- Cools a controller chip that gives off 8 W; the same piece serves four chips in each server, so 200,000 a year.
- Chip: flat top, 25 x 25 mm.
- Air passes at about 3 m/s, parallel to one side of the chip, and can be 51 °C by then.
- The chip's top should stay within 45 K of the air.
- Tightest places: a steel tray 21.8 mm above the chip, and a second chip with its own sink 36 mm away, centre to centre, across the air; over another of the four chips, a drive's cable 20 mm above the chip.
- It must not load the chip's solder joints with more than its own small weight.

Eight watts in moving air needs only a modest surface, so cheapness at 200,000 a year decides. I take an aluminium extrusion and saw it into 25 mm lengths: one die, no machining of fins.

The base is 25 square, covers the chip exactly and is 2 mm thick. Seven straight fins, 1.2 thick, run with the air; the gaps are 2.8 mm. At 18 mm overall the sink stays 3.8 mm under the tray and 2 mm under the cable as routed.

The surface is 7 x 2 x 16 x 25 plus the floors of the gaps, about 6,000 mm². Assuming 40 W/m²K, the rise is 8 / (0.006 x 40) ≈ 33 K, inside the 45 K but still to be tested.

The plain base has no holes or clips: the sink is glued on, so no spring force reaches the solder joints.

The model, in CadQuery:

```python
"""Chip sink."""

import cadquery as cq

CHIP_SINK = (25, 18, 2, 7)  # side, height, base, fins

size, height, base, count = CHIP_SINK
fin = 1.2
pitch = (size - fin) / (count - 1)

# A solid block with the gaps between the fins cut down to the base
result = (
    cq.Workplane("XY")
    .box(size, size, height, centered=(True, True, False))
    .faces(">Z")
    .workplane()
    .rarray(1, pitch, 1, count - 1)
    .rect(size, pitch - fin)
    .cutBlind(base - height)
)
```
